On a spraying drone, the board that shares out the battery's current lies in a plastic tray under a deck. The leads of each arm enter through a notch in the tray's wall, which has to be closed against spray.

The notch is 23 mm high, 31.6 mm wide at the bottom and 34 mm at the top, in a 2 mm wall; the deck closes it above. From the middle of its bottom edge, two power leads of 5.4 mm pass 8.5 mm to each side, 7 mm up, and two signal leads of 3.2 mm pass 3 mm to each side, 16 mm up.

The leads already carry their plugs and lugs when they are laid in. They must be held against vibration without damage to their insulation. Pesticide mist and wash water reach the outside. Yearly need: 12,000.

Soft rubber can fill the notch and seal round four leads at once. EPDM stands up to water and weather, and a steel-rule die cuts it cheaply from 4 mm sheet, with no mould.

The outline follows the notch but is 0.4 mm larger all round, so the rubber is squeezed on every side, and by the deck above. At 4 mm it is twice as thick as the wall and stands 1 mm proud of each face, which leaves an edge for adhesive.

Each bore is 5 % smaller than its lead: 5.13 mm for power and 3.04 mm for signal. That grips the insulation without cutting into it. Lugs and plugs would never pass such bores, so the fitter opens each one with a knife slit and lays the lead in from the edge.

CAD program (FreeCAD, mm):

```python
"""Tray side bung. x = 0 is the notch's middle; y is the height on the drone, with the notch's bottom edge at y = 297 and the deck at y = 320."""

import math
import FreeCAD as App
import Part
from FreeCAD import Vector

ARM_Z = 290
BEAM_H = 60
TOP_DECK = ARM_Z + BEAM_H / 2
NOTCH_W = 34
NOTCH_LOW = 297
NOTCH_POWER = (8.5, 304)
NOTCH_SIGNAL = (3, 313)
BUNG_T = 4
POWER_D = 5.4
SIGNAL_D = 3.2
GRIP_ON_LEAD = 0.95


def lean(height, angle):
    """What a wall of this height moves in by its draft."""
    return abs(height) * math.tan(math.radians(angle))


def pad(points, z0, z1, radius):
    """Extrudes an outline with round corners from z0 to z1."""
    corners = [Vector(x, y, z0) for x, y in points]
    face = Part.Face(Part.makePolygon(corners + corners[:1]))
    solid = face.extrude(Vector(0, 0, z1 - z0))
    upright = [e for e in solid.Edges if e.BoundBox.ZLength > abs(z1 - z0) / 2]
    return solid.makeFillet(radius, upright)


def across(y, z):
    return [(-y, z), (y, z)]


def notch_outline(grow):
    half, draft = NOTCH_W / 2 + grow, lean(TOP_DECK - NOTCH_LOW, 3)
    return [(draft - half, NOTCH_LOW - grow), (half - draft, NOTCH_LOW - grow), (half, TOP_DECK + grow), (-half, TOP_DECK + grow)]


def tray_bung(d):
    """Fills a notch of the tray; two power leads of diameter d and two signal leads enter it by knife slits."""
    bung = pad(notch_outline(0.4), 0, BUNG_T, 1)
    for size, place in ((d, NOTCH_POWER), (SIGNAL_D, NOTCH_SIGNAL)):
        for x, y in across(*place):
            bung = bung.cut(Part.makeCylinder(size * GRIP_ON_LEAD / 2, BUNG_T + 2, Vector(x, y, -1)))
    return bung


result = tray_bung(POWER_D)
Part.show(result)
```
